Fifteen lamps behind a black mask show a charger's state. This part carries their light into the mask's openings and keeps hose water out of the lamp windows behind it. It sits outdoors, -25 to 40 °C, and 20,000 are needed yearly.

From the ring's axis and the front face of the lid it stands on:

- Lid: two round grooves, 1 mm deep, at radii 57.3 to 59.7 and 81.1 to 83.5. A notch 4.4 × 2 mm, centred at radius 80.3 and 21.5° from horizontal, fixes the angle.
- Lamps: 11 mm behind the face, at radius 71, each behind an 18 × 8 mm window.
- Mask: underside 7 mm ahead, 2 mm thick, skirt inside radius 83.6.
- Openings: first at 9.5°, then every 24°, centred at radius 71 and tilted 25° clockwise from radial. They widen from 4.6 to 7.6 mm over a 34 mm length, and are cut off at radii 59.4 and 82.6.
- The bars of light should look flush with the mask.

One piece must fill fifteen openings and seal two rings, so I mould it in translucent PC, which also stands a knock. Fifteen separate lenses would mean fifteen seals.

The section is a shallow channel: a 2 mm floor under the mask and two rims, 2 mm thick at their ends, that stand in the lid's grooves. Each groove leaves 0.2 mm a side for glue, which closes the windows on both sides. The inside corners are rounded 1 mm.

The bars rise 2 mm from the floor, level with the mask's face, and are 0.1 mm smaller all round than the openings. The floor is 16 mm from the lamps, which gives the light room to spread across a bar.

A 1.6 mm rib inside the outer rim drops into the lid's notch, so the bars cannot be glued out of line with the lamps. The gate sits on a flat sunk 0.3 mm in the outer rim, which keeps its stub off the mask's skirt.

CAD program (CadQuery, mm):

```python
"""Diffuser, on the ring's axis: x right, z forward, with the lid's front face at z = 133."""

import math

import cadquery as cq

DRAFT = 1
GATE_SINK = 0.3  # a flat under a gate keeps its stub off the next piece
SEAT_Z = 142
BARS, BAR_START, BAR_SLANT, BAR_R, BAR_SPAN, BAR_WIDTHS = 15, 9.5, -25, 71, (59.5, 82.5), (4.4, 7.4)
DIFFUSER_RS = (57.5, 83.3)
GLUE_Z = 132
KEY_W = 1.6
Z_AXIS = (0, 0, 0), (0, 0, 1)


def flared(w, h, at, z0, z1):
    """A block from z0 to z1, widening upwards by the draft."""
    grow = 2 * (z1 - z0) * math.tan(math.radians(DRAFT))
    return (
        cq.Workplane("XY", origin=(*at, z0))
        .rect(w, h)
        .workplane(offset=z1 - z0)
        .rect(w + grow, h + grow)
        .loft(ruled=True)
    )


def light_bar(z0, z1):
    """One slanted bar, trimmed to the bars' span."""
    inner, outer = (w / 2 for w in BAR_WIDTHS)
    span = cq.Workplane("XY", origin=(0, 0, z0)).circle(BAR_SPAN[1]).circle(BAR_SPAN[0]).extrude(z1 - z0)
    return (
        cq.Workplane("XY")
        .polyline([(-17, -inner), (17, -outer), (17, outer), (-17, inner)])
        .close()
        .extrude(z1 - z0)
        .rotate(*Z_AXIS, BAR_SLANT)
        .translate((BAR_R, 0, z0))
        .intersect(span)
    )


def diffuser_key(z0, z1):
    """A rib inside the diffuser's outer rim, which turns the bars to their lamps."""
    return flared(4, KEY_W, (DIFFUSER_RS[1] - 3, 0), z0, z1).rotate(*Z_AXIS, BAR_START + 180 / BARS)


(inner, outer), top = DIFFUSER_RS, SEAT_Z - 2
diffuser = (
    cq.Workplane("XZ")
    .polyline([
        (inner, GLUE_Z), (inner + 2, GLUE_Z), (inner + 2.2, top - 2), (outer - 2.2, top - 2),
        (outer - 2, GLUE_Z), (outer, GLUE_Z), (outer - 0.2, top), (inner + 0.2, top),
    ])
    .close()
    .revolve(360, (0, 0, 0), (0, 1, 0))
    .faces("|Z").faces(">Z[-2]").edges().fillet(1)
)
diffuser = diffuser.cut(flared(outer, 2 * GATE_SINK, (0, -outer), GLUE_Z, top))  # gate flat
diffuser = diffuser.union(diffuser_key(GLUE_Z, top - 2))
bar = light_bar(top, SEAT_Z)
for i in range(BARS):
    diffuser = diffuser.union(bar.rotate(*Z_AXIS, BAR_START + i * 360 / BARS))

result = diffuser
```
